The handle of a pool robot has two jobs: one hand lifts the robot by it, with 75 N when full of water, and under water it floats upright at rest and is leant back by the flow in travel. Its pivot axis is the datum: it turns in two ears whose inner faces are 132.8 mm apart, on 7 mm sleeves held by 3.5 x 16 mm screws in its ends, leans up to 70° either way, and must leave room for fingers above a cap that rises 12 mm. A turning part below has two teeth that come within 4.5 mm of the axis: a cam 47–50 mm from the middle, which has to tip the handle by 42°, and a lug 61–64 mm out, which the handle must block while it leans and free below 23°. A 3 mm plate will close its back watertight. It lives in sun and chlorine; 50,000 a year.

To float, the handle must hold air, so it is a shallow arch with a chamber 5 mm deep that the back plate closes. ASA stands the sun and can be welded. It is moulded lying flat, with two slides for the barrels' ends and screw holes.

The grip's underside is 59 mm above the axis, 47 mm clear of the cap. In a lift each leg takes 37.5 N about 12 mm inside its ear: 450 N mm on a root modulus of about 80 mm³, or 6 MPa.

Each leg ends in a barrel of 6.3 mm radius with three zones. The inner one has a finger reaching 7.6 mm from the axis, which the cam pushes until the handle leans 42°. The middle is plain. The outer one blocks the lug with its round, and a notch leaves only 3.6 mm below the axis when upright, so the lug passes with 0.9 mm to spare.

Four ribs in the chamber prop the back plate. A leak would end the floating, so every weld needs a leak test.

CAD program (CadQuery, mm):

```python
"""Handle, built lying flat: x runs along the pivot axis, y is up from it when the handle stands, and the back plate goes on at -z."""

import math
import cadquery as cq

WALL, DRAFT = 2.5, 1
PILOT = {2.9: 2.3, 3.5: 2.8}  # cored holes for thread-forming screws
EAR_R = 9.5
HANDLE_T = 11
HANDLE_H = 93.5
HANDLE_HALF = 60
GRIP_H = 59
LEG_IN = 52
LEG_OUT = 58.8
HANDLE_WALL = 2.4
BARREL_R, BARREL_IN, BARREL_OUT, ROOT_H = 6.3, 46, 66, 9
PIVOT_SCREW = 3.5
PIVOT_SCREW_L = 16
LEGS = [side * (LEG_IN + LEG_OUT) / 2 for side in (-1, 1)]
FACE_T, PANEL_RIM, PANEL_DEPTH, RIB_DEPTH = 3, 1.9, 0.5, 1
PROPS_AT = (-27, -9, 9, 27)
RIB_PITCH, RIB_ANGLE, RIB_FIRST, RIBS = 12.6, 29, -51.5, 9
THROW = 42
RELEASE = 23
CAM_DIP, BARREL_CUT = 4.5, 3.6  # under the handle's axis: the tops of cam and lug, and what is left of the barrel over them
CAM_LANE = (47, 50)
LUG_LANE = (61, 64)
LANE_PLAY = 1.6
FINGER_R, FINGER_TIP = 7.2, 0.4
FINGER_ANGLE = math.degrees(math.acos((CAM_DIP - FINGER_TIP) / FINGER_R)) - THROW


def drafted(face, z0, z1, angle=DRAFT):
    """The outline as drawn at z0, narrowing toward z1."""
    feature = cq.Workplane(obj=cq.Solid.extrudeLinear(face, cq.Vector(0, 0, abs(z1 - z0)), angle))
    if z1 < z0:
        feature = feature.mirror("XY")
    return feature.translate((0, 0, z0))


def pad(x0, x1, y0, y1, z0, z1, angle=DRAFT):
    corners = [cq.Vector(x, y, 0) for x, y in ((x0, y0), (x1, y0), (x1, y1), (x0, y1))]
    return drafted(cq.Face.makeFromWires(cq.Wire.makePolygon(corners, close=True)), z0, z1, angle)


def pilot(screw, x0, x1, angle=0.5):
    """A core pin on the pivot axis, narrowing from x0 down to x1."""
    r, length = (PILOT[screw] + 0.1) / 2, x0 - x1
    tip = r - length * math.tan(math.radians(angle))
    return cq.Workplane(obj=cq.Solid.makeCone(r, tip, length, cq.Vector(x0, 0, 0), cq.Vector(-1, 0, 0)))


def arch(inset, foot):
    """The arch's outline from foot upward, less inset all round."""
    out, top, leg, grip = LEG_OUT - inset, HANDLE_H - inset, LEG_IN + inset, GRIP_H + inset
    shoulder_x, shoulder_y = HANDLE_HALF + 2.4 - inset * 1.05, top - 16.5 + inset * 0.1
    armpit_x, armpit_y = leg - 4.5, grip - 8.8
    wire = (
        cq.Workplane("XY")
        .moveTo(out, foot)
        .lineTo(out - 1, 28)
        .lineTo(shoulder_x, shoulder_y)
        .threePointArc((0, top), (-shoulder_x, shoulder_y))
        .lineTo(1 - out, 28)
        .lineTo(-out, foot)
        .lineTo(-leg, foot)
        .lineTo(-armpit_x, armpit_y)
        .threePointArc((0, grip), (armpit_x, armpit_y))
        .lineTo(leg, foot)
        .close()
        .val()
    )
    face = cq.Face.makeFromWires(wire)
    rounds = ((out - 1, 28, 120 + inset), (shoulder_x, shoulder_y, 30 - inset), (armpit_x, armpit_y, 15 + inset))
    for x, y, radius in rounds:
        for side in (1, -1):
            corner = min(face.Vertices(), key=lambda v: math.hypot(v.X - side * x, v.Y - y))
            face = face.fillet2D(radius, [corner])
    return face


def ribbed_panel(z):
    """What is cut from a face at z: a panel sunk inside a rim, with slanting grooves."""
    grooves = (
        cq.Sketch()
        .push([(RIB_FIRST + k * RIB_PITCH, GRIP_H) for k in range(RIBS)])
        .rect(1, 76, angle=RIB_ANGLE)
    )
    return (
        cq.Workplane("XY", origin=(0, 0, z - RIB_DEPTH))
        .placeSketch(grooves)
        .extrude(RIB_DEPTH)
        .union(pad(-BARREL_OUT, BARREL_OUT, 0, HANDLE_H, z - PANEL_DEPTH, z + 1, 0))
        .intersect(drafted(arch(PANEL_RIM, ROOT_H + 3), z - 2 * RIB_DEPTH, z + 1, 0))
    )


def under_axis(radius, angle, centre=(0, 0)):
    """A point of a barrel's section, at an angle from straight down toward the side that cam and lug come from."""
    return centre[0] + radius * math.sin(math.radians(angle)), centre[1] - radius * math.cos(math.radians(angle))


def barrel():
    """The barrel on +x: a finger for the cam at its inner end, and at its outer end a notch that lets the lug pass near upright."""
    tip, top = under_axis(FINGER_R, -FINGER_ANGLE), (0, BARREL_R)
    front, back = (side * math.degrees(math.acos((r - FINGER_TIP) / FINGER_R)) - FINGER_ANGLE for side, r in ((1, BARREL_CUT), (-1, BARREL_R)))
    edge = math.degrees(math.acos(CAM_DIP / BARREL_R)) + RELEASE
    inner, outer = CAM_LANE[1] + LANE_PLAY, LUG_LANE[0] - LANE_PLAY
    finger = (
        cq.Workplane("ZY", origin=(BARREL_IN, 0, 0))
        .moveTo(*under_axis(FINGER_TIP, back, tip))
        .threePointArc(under_axis(FINGER_TIP, 0, tip), under_axis(FINGER_TIP, front, tip))
        .lineTo(*under_axis(BARREL_CUT, front))
        .lineTo(*under_axis(BARREL_R, 80))
        .threePointArc(top, under_axis(BARREL_R, back))
        .close()
        .extrude(BARREL_IN - inner)
    )
    middle = cq.Workplane("ZY", origin=(inner, 0, 0)).circle(BARREL_R).extrude(inner - outer)
    notch = (
        cq.Workplane("ZY", origin=(outer, 0, 0))
        .moveTo(*under_axis(BARREL_R, edge))
        .threePointArc(top, under_axis(BARREL_R, -edge))
        .lineTo(0, -BARREL_CUT)
        .close()
        .extrude(outer - BARREL_OUT)
    )
    envelope = (
        cq.Workplane("XY")
        .polyline([(BARREL_IN, 0), (BARREL_IN + 0.35, EAR_R), (BARREL_OUT + 1, EAR_R), (BARREL_OUT + 1, 0)])
        .close()
        .revolve(360, (0, 0, 0), (1, 0, 0))
    )
    return finger.union(middle).union(notch).intersect(envelope)


def root_pockets():
    """They core out the legs' roots from behind."""
    return [pad(x - 1.4, x + 1.4, 3.9, ROOT_H - 1, -BARREL_R, HANDLE_T / 2 - WALL) for x in LEGS]


def make_handle():
    half, back = HANDLE_T / 2, -HANDLE_T / 2 + FACE_T
    front = (
        drafted(arch(0, 0), 0, half)
        .faces(">Z")
        .edges()
        .filter(lambda e: e.Center().y > 1)
        .fillet(1.2)
    )
    handle = front.union(drafted(arch(0, 0), 0, back))
    for x in LEGS:
        handle = handle.union(pad(x - 3.1, x + 3.1, 0.3, ROOT_H, back + 1, -half))
    # The air chamber, with ribs that prop the back
    handle = handle.cut(drafted(arch(HANDLE_WALL - 0.1, ROOT_H + 2), back - 1, half - FACE_T, 0.6))
    for x in PROPS_AT:
        handle = handle.union(pad(x - 0.7, x + 0.7, GRIP_H + 7, HANDLE_H - 10, half - 2, back))
    handle = handle.cut(ribbed_panel(half))
    # Barrels, with the holes for the pivot screws; the legs end level with the axis, clear of cam and lug
    for turn in (0, 180):
        handle = handle.union(barrel().rotate((0, 0, 0), (0, 1, 0), turn))
        hole = pilot(PIVOT_SCREW, BARREL_OUT, BARREL_OUT - PIVOT_SCREW_L)
        handle = handle.cut(hole.rotate((0, 0, 0), (0, 1, 0), turn))
    for pocket in root_pockets():
        handle = handle.cut(pocket)
    return handle


result = make_handle()
```
